Holds one whip antenna upright on the outside of a vehicle's front wall. Each vehicle has two; 24 brackets a year.

Datum: wall face, at the height where the antenna's foot rests.
- Antenna: 430 mm tall, 18 mm thick, 165 g; M12 stud, 18 mm long, pointing down, with its axis 35 mm from the wall. The nut goes on from below, and so does the cable.
- Wall: two M5 threads, 36 mm apart, 17 mm below the datum.
- Wind of 30 m/s, about 5 N on the whip, plus road vibration.
- Rain and washing down; it must not hold water.

An angle is all this needs: a shelf for the antenna and a flange against the wall, from 3 mm S235, laser-cut, bent once and painted.

The shelf reaches 50 mm out, 15 mm past the stud, and is 54 mm wide to cover both screws. The flange hangs down 28 mm. Turned downward, it keeps the shelf's top clear, so rain runs off.

The stud hole is 12.5 mm. Between the nut's corners and the flange there are about 22 mm, room for a spanner.

Wind of 5 N at half the whip's height bends the shelf with 1.1 N m, or 13 MPa across 54 × 3 mm. Vibration has plenty in hand. A hard pull at the tip would bend the shelf, and a bent bracket is cheap to replace.

The part in CadQuery (millimetres):

```python
"""Antenna bracket. Its origin lies on the wall at the height of the shelf, with y up and z outward."""

import cadquery as cq

ANTENNA_OUT = 35
ANTENNA_HOLES = 36
ANTENNA_DROP = 17
CLEAR = {3: 3.4, 4: 4.5, 5: 5.5, 6: 6.6, 8: 9, 10: 11, 12: 13.5, 16: 17.5}

thick, radius = 3, 3

part = (
    cq.Workplane("YZ")
    .polyline([(0, ANTENNA_OUT + 15), (0, 0), (-28, 0), (-28, thick), (-thick, thick), (-thick, ANTENNA_OUT + 15)])
    .close()
    .extrude(27, both=True)
    .edges(cq.selectors.NearestToPointSelector((0, -thick, thick)))
    .fillet(radius)
    .edges(cq.selectors.NearestToPointSelector((0, 0, 0)))
    .fillet(radius + thick)
)

part = part.cut(cq.Workplane("XZ").center(0, ANTENNA_OUT).circle(12.5 / 2).extrude(thick))
part = part.cut(
    cq.Workplane("XY")
    .pushPoints([(-ANTENNA_HOLES / 2, -ANTENNA_DROP), (ANTENNA_HOLES / 2, -ANTENNA_DROP)])
    .circle(CLEAR[5] / 2)
    .extrude(thick)
)

result = part
```
